- Needed: 100 a year of the outer skin for a toy robot's head. It covers the sides of an open-framed face and leaves both eyes free, front and back.
- Datum: midway between the eyes, which look along -Y; z up.
- The face slides in along Y. It is 7.5 mm high with round ends centred at x = ±7.9, and reaches y = ±7.6. At its middle a post, 4.7 mm wide, rises to z = ±3.95 and should be lightly held.
- The neck comes up from below on the Z axis, an octagon 4.5 mm across flats with a flat toward the front. It ends in a shoulder at z = -3.95, against the face. It should also keep this part from sliding off.
- The arm's bar passes below, its top at z = -5.55.
- The head sits on a balanced pendulum, so 0.7 g is the limit. Loads are fingertips only.

At 0.7 g there is room for one printed line and no more. A sleeve with a 0.6 mm wall, 24.9 by 9.1 mm outside and 16.2 mm deep, has about 0.56 cm³, which is 0.58 g in ABS. In PLA it would be 0.69 g, with almost no margin.

Inside it is 7.9 mm high. That leaves the face 0.2 mm all round, while the post touches the two long flats, which are thin enough to give. The depth lets the rims stand 0.5 mm proud of the face at front and back.

A single octagonal hole in the underside, 4.8 mm across flats, lets the neck through with 0.15 mm a side. Once the neck is locked in the face, it pins the sleeve, so no clip is needed. The underside lies at z = -4.55, 1 mm above the bar.

It prints standing on its back rim, in 54 layers of 0.3 mm. The hole's upper facets then rise at 45 degrees, and only a 2 mm flat is bridged.

The model, in FreeCAD:

```python
"""Head shell. The sleeve round the face, pinned by the neck. The origin is midway between the eyes."""

import math

import FreeCAD as App
import Part
from FreeCAD import Vector

ARM_W = 4.5
HEAD_H = 9.1
HEAD_DEPTH = 16.2  # 54 layers of 0.3
HEAD_WALL = 0.6
NECK_PLAY = 0.15
EYE_PITCH = 15.8
SLEEVE_ROOM = HEAD_H - 2 * HEAD_WALL


def octagon(across):
    """The neck's section, that wide across flats."""
    radius = across / 2 / math.cos(math.pi / 8)
    angles = [math.radians(22.5 + 45 * i) for i in range(8)]
    points = [Vector(radius * math.cos(a), radius * math.sin(a), 0) for a in angles]
    return Part.Face(Part.makePolygon(points + points[:1]))


def slot(height):
    """A solid slot round both eyes, that high and as deep as the head."""
    x, y, r = EYE_PITCH / 2, -HEAD_DEPTH / 2, height / 2
    outline = Part.Wire([
        Part.LineSegment(Vector(-x, y, -r), Vector(x, y, -r)).toShape(),
        Part.Arc(Vector(x, y, -r), Vector(x + r, y, 0), Vector(x, y, r)).toShape(),
        Part.LineSegment(Vector(x, y, r), Vector(-x, y, r)).toShape(),
        Part.Arc(Vector(-x, y, r), Vector(-x - r, y, 0), Vector(-x, y, -r)).toShape(),
    ])
    return Part.Face(outline).extrude(Vector(0, HEAD_DEPTH, 0))


neck_hole = octagon(ARM_W + 2 * NECK_PLAY)
# Sleeve, one printed line thick
shell = slot(HEAD_H).cut(slot(SLEEVE_ROOM))
# Hole for the neck
shell = shell.cut(neck_hole.extrude(Vector(0, 0, -HEAD_H / 2)))

result = shell
Part.show(result)
```
